- The middle shaft of a two-stage spur drive for a truck's wheel. Positions run from the outer face of the first bearing's inner ring.
- Bearings: two separable roller bearings, bore 17 mm, at 0 to 12 and 57 to 69 mm; end float 0.4 mm.
- Output: drives a wheel of 58 teeth, module 2.5, profile shift -0.3, 24 mm wide at 14 to 38 mm, with centres 88.75 mm apart.
- Input: a gear 16 mm wide with a 20 mm bore and a 6 x 6 x 14 key sits at 39 to 55 mm; a loose ring fills the 2 mm up to the bearing.
- Peak torque 67 N m, both ways, in an oil bath.
- 200 a year.

Centres of 88.75 mm at module 2.5 call for 71 teeth in all, so this pinion has 13. Cut plain, 13 teeth would be undercut; a shift of +0.3 avoids that and matches the wheel's -0.3.

The pinion is cut in one with the shaft. Its root is 27.75 mm across, and a loose pinion on a keyed 20 mm seat would keep only about 1 mm over the keyway. The teeth run from 13 to 39 mm, 1 mm past the wheel on each side, so the end float never shortens the contact. Their end face is also the shoulder for the input gear.

The gear's seat is ground to 20.04 mm for a press fit, because the torque reverses and a loose hub would hammer its key. The bearing seats are 17.012 mm. The shaft is turned from 16MnCr5, hobbed and case-hardened: hard flanks over a tough core.

The three ground seats end at shoulders, at 12, 39 and 55 mm. A grinding wheel can't reach into a sharp corner, and a hardened shaft cracks there first. So each seat has an undercut at its shoulder, about 2 mm wide and 0.2 mm deep, with 0.4 mm radii. It also runs 0.2 mm into the shoulder's face: cut into the seat alone, the radius would stand 0.2 mm above it and hold off the loose ring, whose edge is square. At 55 mm the undercut lies under that ring, so the bearing keeps its whole seat.

The model, in CadQuery:

```python
"""Layshaft, along z. The brief's zero, the outer face of the first bearing's inner ring, lies at z = 47."""

import math
import cadquery as cq

BEARINGS = {"NJ 203": (17, 40, 12)}
TIGHT = 0.012
SLOW_MODULE = 2.5
SLOW_TEETH = (13, 58)
SLOW_SHIFT = 0.3
BACKLASH = 0.12
CASE_SPLIT = 104
LAY_SEAT = 47
LAY_GEAR_BORE = 20
WHEEL_GEAR_AT = (61, 85)
LAY_GEAR_SEAT = LAY_GEAR_BORE + 0.04
UNDERCUT = (2, 0.2, 0.4)  # at a ground seat's shoulder: width, depth in seat and shoulder, radius
FAST_AT = 86
FAST_W = 16
KEYS = {"lay": (6, 6, 3.5, 14)}  # DIN 6885: width, height, depth in the shaft, length


def sin(angle):
    return math.sin(math.radians(angle))


def cos(angle):
    return math.cos(math.radians(angle))


def tan(angle):
    return math.tan(math.radians(angle))


def cylinder(diameter, start, end):
    return cq.Workplane("XY", origin=(0, 0, start)).circle(diameter / 2).extrude(end - start)


def teeth(module, count, start, end, shift=0, backlash=BACKLASH):
    """An involute spur gear of 20 degrees, with a tooth on +x."""
    pitch = module * count / 2
    base, root, tip = pitch * cos(20), pitch - (1.25 - shift) * module, pitch + (1 + shift) * module

    def involute(radius):
        turn = math.acos(min(base / radius, 1))
        return math.degrees(math.tan(turn) - turn)

    def half(radius):
        thickness = module * (math.pi / 2 + 2 * shift * tan(20)) - backlash
        return math.degrees(thickness / (2 * pitch)) + involute(pitch) - involute(radius)

    def polar(radius, angle):
        return (radius * cos(angle), radius * sin(angle))

    radii = [base + (tip - base) * f for f in (0, 0.15, 0.4, 0.7, 1)]
    gear = cq.Workplane("XY", origin=(0, 0, start)).moveTo(*polar(root, -half(base)))
    for k in range(count):
        middle = 360 * k / count
        gear = (
            gear.lineTo(*polar(base, middle - half(base)))
            .spline([polar(r, middle - half(r)) for r in radii[1:]], includeCurrent=True)
            .threePointArc(polar(tip, middle), polar(tip, middle + half(tip)))
            .spline([polar(r, middle + half(r)) for r in radii[-2::-1]], includeCurrent=True)
            .lineTo(*polar(root, middle + half(base)))
            .threePointArc(polar(root, middle + 180 / count), polar(root, middle + 360 / count - half(base)))
        )
    return gear.close().extrude(end - start)


def key_seat(key, shaft, z):
    width, _, depth, length = KEYS[key]
    return cq.Workplane("YZ", origin=(shaft / 2 - depth, 0, z)).slot2D(length, width, 90).extrude(shaft / 2 + depth)


def undercut(seat, shoulder, way):
    """Frees the corner between a ground seat and its shoulder; the seat runs from there up (1) or down (-1)."""
    width, depth, radius = UNDERCUT
    low, high, start, end = seat / 2 - depth, seat / 2 + 2 * radius, shoulder - way * depth, shoulder + way * width
    profile = (
        cq.Sketch()
        .push([((low + high) / 2, (start + end) / 2)])
        .rect(high - low, abs(end - start))
        .reset()
        .vertices()
        .fillet(radius)
    )
    return cq.Workplane("XZ").placeSketch(profile).revolve(360, (0, 0, 0), (0, 1, 0))


KEY_AT_FAST = FAST_AT + FAST_W / 2


def make_layshaft():
    d, _, width = BEARINGS["NJ 203"]
    shaft = (
        cylinder(d + TIGHT, LAY_SEAT, CASE_SPLIT + width)
        .faces("<Z or >Z").edges().chamfer(0.5)
        .union(cylinder(23, LAY_SEAT + width, FAST_AT))
        .union(cylinder(LAY_GEAR_SEAT, FAST_AT, FAST_AT + FAST_W).faces(">Z").edges().chamfer(0.5))
        .union(teeth(SLOW_MODULE, SLOW_TEETH[0], WHEEL_GEAR_AT[0] - 1, FAST_AT, SLOW_SHIFT))
    )
    for seat, shoulder, way in ((d + TIGHT, LAY_SEAT + width, -1), (LAY_GEAR_SEAT, FAST_AT, 1), (d + TIGHT, FAST_AT + FAST_W, 1)):
        shaft = shaft.cut(undercut(seat, shoulder, way))
    return shaft.cut(key_seat("lay", LAY_GEAR_BORE, KEY_AT_FAST))


result = make_layshaft()
```
